Mounts a small servo motor in a robot's forearm and lets the fitter tension its toothed belt.

Origin: motor axis at mid-travel; x runs along the forearm, roughly along the belt.
- Motor: 40 mm square flange, 5 mm thick, spigot Ø30 x 2.5, four Ø4.5 holes on a 46 mm circle at 45°. Its M4 x 10 screws go in from the motor's side.
- Casting: a milled pad 86 x 46 mm with a window through it, 48 along x by 50. The motor hangs in the window. M4 threads at x = ±31, y = ±15.
- Belt travel needed: at least 1.5 mm either way.
- Pull on the shaft: up to 100 N, 14 mm in front of this part.

Nuts can't be reached. Two are used per robot, so 800 a year.

The part bridges a 48 mm window, holds the motor's screws in its own threads and slides. A flat steel plate does all three. I laser-cut it from 4.76 mm S235, thick enough for nearly seven turns of M4 thread; the four motor threads are tapped in a jig, and zinc protects it.

It measures 78 x 44 mm, so it rests on about 15 mm of casting on each side of the window. The centre hole is Ø30.3, which locates the motor's spigot.

Four slots at (±31, ±15) are 4.5 mm wide and give 2 mm of travel either way. At both ends the 40 mm motor still has 2 mm to the window's edge. Friction holds the setting. Over a slot an M4 head bears on only about 6.6 mm², so the screws get 1.2 N m, or 1.5 kN each. That puts 230 MPa on the plate; 4 kN would put 600 MPa there and sink the heads in. With a coefficient of 0.15 the four screws resist 0.9 kN, against a 100 N belt pull.

The belt slopes, and one side of it runs 5.6 mm above the head of one screw, toward the driven pulley. No key enters that screw straight with the belt on. The fitter tightens the other three first, which alone resist 0.68 kN, then presses the belt about 3 mm aside for the fourth.

The part in FreeCAD (millimetres):

```python
"""Motor plate."""

import math
import FreeCAD as App
import Part
from FreeCAD import Vector

CLEARANCE = {2.5: 2.9, 3: 3.4, 4: 4.5, 5: 5.5, 6: 6.6, 8: 9, 10: 11, 12: 13}
PLATE = 4.76
WRIST_MOTOR_SPIGOT = 30
WRIST_MOTOR_PCD = 46
MOTOR_PLATE = (78, 44)
PLATE_SLOTS = [(i * 31, j * 15) for i in (-1, 1) for j in (-1, 1)]


def ring(pcd, count):
    """Points on a bolt circle; they straddle the centre line."""
    turns = [math.radians(180 / count + 360 * k / count) for k in range(count)]
    return [(pcd / 2 * math.cos(a), pcd / 2 * math.sin(a)) for a in turns]


def drill(d, x, y):
    return Part.makeCylinder(d / 2, PLATE + 2, Vector(x, y, -1))


def slot(centres, width, x, y):
    c, r = centres / 2, width / 2
    wire = Part.Wire([
        Part.LineSegment(Vector(-c, -r, 0), Vector(c, -r, 0)).toShape(),
        Part.Arc(Vector(c, -r, 0), Vector(c + r, 0, 0), Vector(c, r, 0)).toShape(),
        Part.LineSegment(Vector(c, r, 0), Vector(-c, r, 0)).toShape(),
        Part.Arc(Vector(-c, r, 0), Vector(-c - r, 0, 0), Vector(-c, -r, 0)).toShape(),
    ])
    return Part.Face(wire).extrude(Vector(0, 0, PLATE + 2)).translated(Vector(x, y, -1))


length, width = MOTOR_PLATE
plate = Part.makeBox(length, width, PLATE, Vector(-length / 2, -width / 2, 0))
corners = [e for e in plate.Edges if e.BoundBox.ZLength > PLATE / 2]
plate = plate.makeFillet(4, corners)

tools = [drill(WRIST_MOTOR_SPIGOT + 0.3, 0, 0)]
tools += [slot(4, CLEARANCE[4], x, y) for x, y in PLATE_SLOTS]  # tensions the belt
tools += [drill(4, x, y) for x, y in ring(WRIST_MOTOR_PCD, 4)]

result = plate.cut(tools)
Part.show(result)
```
